Each leg of our drone needs a fitting that holds it under the body. Take the point where the leg's axis meets the plate's underside as datum, x outward.

The leg is a 30 mm carbon tube with a 2 mm wall, leaning outward 20.5 degrees from vertical. The tube must come out for replacement in the field. The body offers M5 threads above the 2.5 mm plate at x = -16 and 32, y = ±25. The inner pair is 12.5 mm deep, the outer pair only 6 mm.

In a hard landing the foot pushes up with 600 N, 231 mm further out than the datum. Ties between the legs help, but don't count on them. Mud, water and grit are normal. Plan for 400 a year.

Without the ties, the landing tries to tip the fitting about its outer edge, at x = 42. The two inner screws then hold 600 x (231 - 42) / 58 = 2.0 kN together, easy for M5 in the deep threads.

The flange is 66 x 62 mm and 6 mm thick, flat against the plate. A wedge fills the angle between it and the leaning barrel, so the load has no thin neck to pass.

The leg sits 55 mm deep in a 30.1 mm bore inside a 38 mm barrel. A sawn slit and one M5 pinch screw close the lower part round the tube. Loosen that screw and the one at the tie, and the leg comes out; nothing on it is bonded.

I mill it from 6061. A casting would still need its bore, slit and flange cut, so at 400 a year it would save little. The part is held by a pad over the flange, which is faced off last. Anodising resists the mud and water.

The model, in FreeCAD:

```python
"""Leg socket. Origin where the leg's axis meets the bottom plate."""

import FreeCAD as App
import Part
from FreeCAD import Vector
from math import cos, radians, sin

CLEAR = {3: 3.4, 4: 4.5, 5: 5.5, 6: 6.6}  # ISO 273 medium
LEAD = 0.5  # lead-in chamfers
SLIT, SAW_D, SAW_OFF = 1.5, 50, 6.5  # clamp slits: width, the saw, and its centre outside the lug
HINGE_AT = 310
FORK_SCREW_X = (-26, 22)
FORK_SCREW_Y = 25
LEG_AT = 300
LEG_LEAN = 20.5
LEG_SEAT = 30.1
LEG_TOP = 9
SOCKET_FLANGE, SOCKET_T, SOCKET_D, SOCKET_L, SOCKET_LUG, SOCKET_PINCH = (-24, 42, 62), 6, 38, 64, (29, 16), (24.5, 54)
PY = Vector(0, 1, 0)
PZ = Vector(0, 0, 1)
NZ = Vector(0, 0, -1)
BOTH = (1, -1)


def bore(d, depth, at, normal=PZ):
    """A hole's cylinder, from a place on a face into the part; normal looks out of the face."""
    return Part.makeCylinder(d / 2, depth, at, -normal)


def lead_in(d, at, normal=PZ, size=LEAD):
    return Part.makeCone(d / 2 + size, d / 2, size, at, -normal)


def saw_cut(start, end):
    """A clamp's slit, as the saw leaves it between two places of its centre."""
    r, y = SAW_D / 2, -SLIT / 2
    (x0, z0), (x1, z1) = start, end
    a, b = Vector(x0 - r, y, z0), Vector(x0 + r, y, z0)
    c, d = Vector(x1 + r, y, z1), Vector(x1 - r, y, z1)
    path = Part.Wire([
        Part.Arc(a, Vector(x0, y, z0 + r), b).toShape(),
        Part.LineSegment(b, c).toShape(),
        Part.Arc(c, Vector(x1, y, z1 - r), d).toShape(),
        Part.LineSegment(d, a).toShape(),
    ])
    return Part.Face(path).extrude(PY * SLIT)


def lean(shape):
    """Turn a shape from the leg's upright frame into its place."""
    return shape.rotated(Vector(0, 0, 0), PY, -LEG_LEAN)


WEB_HOLES = [(FORK_SCREW_X[0], s * FORK_SCREW_Y) for s in BOTH]
CHEEK_HOLES = [(FORK_SCREW_X[1], s * FORK_SCREW_Y) for s in BOTH]
SOCKET_SAW = [(SOCKET_LUG[0] + SAW_OFF, z) for z in (-47, -SOCKET_L - SAW_D)]
SOCKET_HOLES = [(x + HINGE_AT - LEG_AT, y) for x, y in WEB_HOLES + CHEEK_HOLES]


def pinch_hole(x, z, width, d):
    """A screw across a slit: clear in the near lug, tapped in the far one."""
    at = Vector(x, width / 2, z)
    return [bore(CLEAR[d], width / 2, at, PY), bore(d, width, at, PY)]


inner, outer, width = SOCKET_FLANGE
drop = (outer - inner) * sin(radians(LEG_LEAN))
knee = (inner + drop * sin(radians(LEG_LEAN)), -SOCKET_T - drop * cos(radians(LEG_LEAN)))
shoulder = outer * sin(radians(LEG_LEAN)) + SOCKET_T * cos(radians(LEG_LEAN))

# flange
flange = Part.makeBox(outer - inner, width, SOCKET_T, Vector(inner, -width / 2, -SOCKET_T))
flange = flange.makeFillet(5, [e for e in flange.Edges if e.BoundBox.ZLength > SOCKET_T / 2])
for x, y in SOCKET_HOLES:
    flange = flange.cut(bore(CLEAR[5], SOCKET_T, Vector(x, y, 0)))

# wedge between the flange and the leaning socket
half = SOCKET_D / 2 + 0.5
corners = [(inner, -SOCKET_T), knee, (outer, -SOCKET_T), (inner, -SOCKET_T)]
wedge = Part.Face(Part.makePolygon([Vector(x, -half, z) for x, z in corners]))
wedge = wedge.extrude(PY * (2 * half))

# socket with its clamp lug, upright
length = SOCKET_L - shoulder
tube = Part.makeCylinder(SOCKET_D / 2, length, Vector(0, 0, -SOCKET_L))
lug = Part.makeBox(SOCKET_LUG[0], SOCKET_LUG[1], length, Vector(0, -SOCKET_LUG[1] / 2, -SOCKET_L))
tube = tube.fuse(lug).removeSplitter()
tube = tube.makeFillet(5.2, [e for e in tube.Edges if 0 < e.CenterOfMass.x < SOCKET_D / 2])

socket = flange.fuse(wedge).fuse(lean(tube)).removeSplitter()

mouth = Vector(0, 0, -SOCKET_L)
cuts = [bore(LEG_SEAT, SOCKET_L - LEG_TOP, mouth, NZ), lead_in(LEG_SEAT, mouth, NZ)]
cuts += pinch_hole(SOCKET_PINCH[0], -SOCKET_PINCH[1], SOCKET_LUG[1], 5)
cuts.append(saw_cut(*SOCKET_SAW))
for tool in cuts:
    socket = socket.cut(lean(tool))

result = socket.removeSplitter()
Part.show(result)
```
